The drawbar of a rail shunter swings on one upright pivot in the middle of the frame, and the pivot turns with the bar's bracket. Heights are from the frame's top face. Two bronze bushes of 90 mm bore are centred 21.5 and 118.5 mm below it, and the lower one's flange ends 145 mm below. The bracket's base plate lies from 22 to 42 mm above, its top plate from 172 to 182 mm; a lever of 90.2 mm bore turns on the pivot between 5 and 20 mm. A pull of 17.5 kN acts 152 mm above, in any direction. A 10 mm loom and a 5 mm aerial lead must pass down the middle, through a push-in grommet for a 36 mm hole at each end, and they turn away about 250 mm below. The bar must not lift out. It swings by hand, outdoors, in grease. One machine has one; 40 a year.

At the upper bush the pull bends the pin by 17.5 kN × 173.5 mm = 3.04 kNm. Turned to 89.8 mm with a 36 mm bore, it sees 44 MPa there. The bushes react with 49 and 31 kN, and the upper one bears about 11 MPa, which suits greased bronze and slow movement.

I start from hollow bar in S355: the cables need the bore anyway, and this steel welds to the bracket without preheating trouble. The pin is 344 mm long. At the base plate it steps down to 84 mm, and the plate sits on that shoulder, which sets the height before welding. The neck runs on through the top plate, so two welds about 140 mm apart share the bending.

Below the lower bush a groove of 86.5 mm diameter and 3.15 mm width takes a standard circlip against lifting. Journal and groove are turned in one chucking, so they run true to each other.

CAD program (FreeCAD, mm):

```python
"""King pin, upright as fitted. z = 0 is the running surface under the tyres; the frame's top face lies at SPINE_TOP."""

import FreeCAD as App
import Part
from FreeCAD import Vector

SPINE_TOP = 903
KING_D, KING_BORE, KING_NECK, KING_Z = 90, 36, 84, (748, 1092)
KING_TUBE_Z = 763
BUSH_FLANGE = (120, 5)
CLIP_GROOVE, CLIP_T = 86.5, 3  # DIN 471
CENTRING_T = 15
THRUST_T = 2
CENTRING_Z = SPINE_TOP + BUSH_FLANGE[1]
BASE_Z = CENTRING_Z + CENTRING_T + THRUST_T


def turned(profile):
    """A body of revolution about z from its (radius, z) corners."""
    points = [Vector(r, 0, z) for r, z in profile]
    face = Part.Face(Part.makePolygon(points + points[:1]))
    return face.revolve(Vector(0, 0, 0), Vector(0, 0, 1), 360)


CLIP_Z = KING_TUBE_Z - BUSH_FLANGE[1] - 0.3 - CLIP_T


def king_pin_profile():
    r, neck, (low, high) = KING_D / 2 - 0.1, KING_NECK / 2, KING_Z  # 0.15 play once the bushes are pressed in; the room between them is packed with grease
    return [(r - 1.5, low), (r, low + 1.5), (r, BASE_Z), (neck, BASE_Z), (neck, high - 1), (neck - 1, high)]


pin = turned([(KING_BORE / 2, KING_Z[0]), *king_pin_profile(), (KING_BORE / 2, KING_Z[1])])
groove_base = Vector(0, 0, CLIP_Z - 0.15)
groove = Part.makeCylinder(KING_D, CLIP_T + 0.15, groove_base).cut(
    Part.makeCylinder(CLIP_GROOVE / 2, CLIP_T + 0.15, groove_base)
)
pin = pin.cut(groove)

result = pin
Part.show(result)
```
